A soft lithium pouch lies 1.5 mm below a circuit board in a small drone, and its foil must never be rubbed through or touched by solder points if the cell swells or the craft lands hard. Measured from the cell's centre, the pouch's upper face runs from -6.15 to 8.75 mm along its length and is 17.5 mm wide, with 0.8 mm rounded edges. Tape already covers the lead end as far as -4.25 mm. A foam cushion 13 × 15 mm, centred at 2.2 mm, sticks on top and needs 1.4 mm of the gap. The drone takes one piece, so 100,000 a year.

The gap is 1.5 mm and the foam wants 1.4, so only 0.1 mm is left for a barrier. Polycarbonate film of that thickness is an insulator and resists a solder point better than foam does.

It is a plain 13 × 16.5 mm rectangle, centred at 2.2 mm. Lengthwise it runs from -4.3 mm, where it meets the tape, to 8.7 mm, just short of the pouch's end. The pouch's flat top stops at 7.95 mm, so the film's last 0.75 mm juts over the rounded edge unglued, its tip 0.5 mm above the foil; there it still holds the foam off the foil, and the squeezed foam keeps it from peeling. Across, it stops 0.5 mm inside each side of the pouch and stands 0.75 mm past each side of the cushion, so the foam never bears on bare foil.

The 0.5 mm corner radii leave no sharp point to lift. Adhesive on the underside fixes the film to the pouch, and a steel-rule die cuts it from sheet.

CAD program (build123d, mm):

```python
"""Cell insulator. Adhesive film on the pouch, between it and the parts under the circuit board.

The origin is the middle of the film's underside, 2.2 mm from the cell's centre; x runs along the cell, away from its leads.
"""

from build123d import *

PAD_CORNER = 0.5
FILM_L = 13
FILM_W = 16.5
FILM_T = 0.1

with BuildPart() as film:
    with BuildSketch():
        RectangleRounded(FILM_L, FILM_W, PAD_CORNER)
    extrude(amount=FILM_T)

result = film.part
```
